The rotor core of an eight-pole motor is a 90 mm stack of identical sheets that carries magnets on its outside. Datum: the axis, with a pole's middle at 0°.

- Shaft seat 40.043 to 40.059 across. The core goes on at 280 °C and must carry 36 N m.
- Two rings of eight magnets, each 45 long. They seat at radius 34.55 over a 0.05 bond, and each spans 42.2°.
- The poles of the rear half must stand 7.5° on from those of the front half, to cut cogging.
- Four spring pins, 6 across, hold the pack together. Their ends enter end rings with holes at radius 27.
- One sheet design for both halves.
- 1,080,000 a year.

One sheet has to make two halves that differ by 7.5°. The four pin holes lie 3.75° off the poles. Turn the sheet over, and they lie 3.75° off the other way; with the holes lined up again, the poles have moved by 7.5°. No second die or indexing fixture is needed.

The sheet is 0.5 mm M400-50A, and a compound die cuts bore, holes and outline in one stroke. That keeps the bore within 0.036 each way, so the fit is 0.007 to 0.095 tight.

The outside is 69 across. Eight nibs, 1.6 wide and 0.8 high, stand between the poles and place each magnet while its bond sets. The pin holes leave 4 mm of iron to the bore and 4.5 to the outside.

The model, in FreeCAD:

```python
"""Rotor lamination. A pole lies along +x; the nibs between the poles place the magnets. The pin holes stand half the skew off the poles:
the rear half of the sheets is turned over, and so the same four pins set it the whole skew further on."""

import FreeCAD as App
import Part
from FreeCAD import Vector
from math import cos, radians, sin

SHEET_T = 0.5
CORE_SEAT_D = 40
POLES, CORE_R, NIB_W, NIB_H = 8, 34.5, 1.6, 0.8
SKEW = 7.5
CORE_PINS = 4
CORE_PIN_R = 27
CORE_PIN_D = 6


def polar(radius, angle):
    return radius * cos(radians(angle)), radius * sin(radians(angle))


CORE_PIN_PLACES = [polar(CORE_PIN_R, SKEW / 2 + 360 * k / CORE_PINS) for k in range(CORE_PINS)]

origin, axis = Vector(0, 0, 0), Vector(0, 0, 1)

# The seam of the cylinder lies under a nib
sheet = Part.makeCylinder(CORE_R, SHEET_T).rotated(origin, axis, 180 / POLES)

nib = Part.makeBox(2 * NIB_H, NIB_W, SHEET_T, Vector(CORE_R - NIB_H, -NIB_W / 2, 0))
nib = nib.makeFillet(0.3, [e for e in nib.Edges if abs(e.CenterOfMass.z - SHEET_T / 2) < 1e-6])
nibs = [nib.rotated(origin, axis, 180 / POLES + 360 * k / POLES) for k in range(POLES)]
sheet = sheet.fuse(nibs).removeSplitter()

holes = [Part.makeCylinder(CORE_SEAT_D / 2, SHEET_T + 2, Vector(0, 0, -1))]
holes += [Part.makeCylinder(CORE_PIN_D / 2, SHEET_T + 2, Vector(x, y, -1)) for x, y in CORE_PIN_PLACES]
sheet = sheet.cut(holes)

result = sheet
Part.show(result)
```
